A flat steel connector panel closes the wiring space in the base of an indoor robot arm. Something has to keep dust and wiping water out of the joint between them.
- Panel: 118 × 186 mm, corners of 7 mm radius, 3 mm thick.
- Opening behind it: 94 × 162 mm, corners of 10 mm radius, centred on the panel.
- Six M4 screws, at 53 mm either side of the centre line and at -86, 0 and +86 mm along it.
- The machined face round the opening is flat.
- The panel comes off now and then for service, and the same seal should go back.
- Traces of oil and grease are likely.
- 2,000 a year.

This is a flat frame, so I cut it from 1 mm NBR sheet with a steel-rule die. NBR stands oil, and solid rubber survives being taken off and put back better than soft foam.

The outside follows the panel at 118 × 186 mm, so nothing shows past its edge. The inside follows the 94 × 162 mm opening. That leaves a band 12 mm wide, and the screws run down the middle of its long sides. Their holes are 4.5 mm, which leaves 3.75 mm of rubber on either side. Tightened to 0.8 mm, the sheet is squeezed by a fifth.

CAD program (CadQuery, mm):

```python
"""Panel gasket."""

import cadquery as cq

GASKET = 1
CLEARANCE = {3: 3.4, 4: 4.5, 5: 5.5, 6: 6.6, 8: 9}
PANEL_SIZE = (118, 186)
PANEL_WINDOW = (94, 162)
PANEL_SCREWS = [(u, v) for u in (-53, 53) for v in (-86, 0, 86)]


def oblong(width, height, radius):
    return cq.Sketch().rect(width, height).vertices().fillet(radius)


sheet = (
    cq.Workplane("XY")
    .placeSketch(oblong(*PANEL_SIZE, 7))
    .extrude(GASKET)
)
window = (
    cq.Workplane("XY", origin=(0, 0, -1))
    .placeSketch(oblong(*PANEL_WINDOW, 10))
    .extrude(3)
)

result = (
    sheet.cut(window)
    .faces(">Z")
    .workplane(origin=(0, 0, 0))
    .pushPoints(PANEL_SCREWS)
    .hole(CLEARANCE[4])
)
```
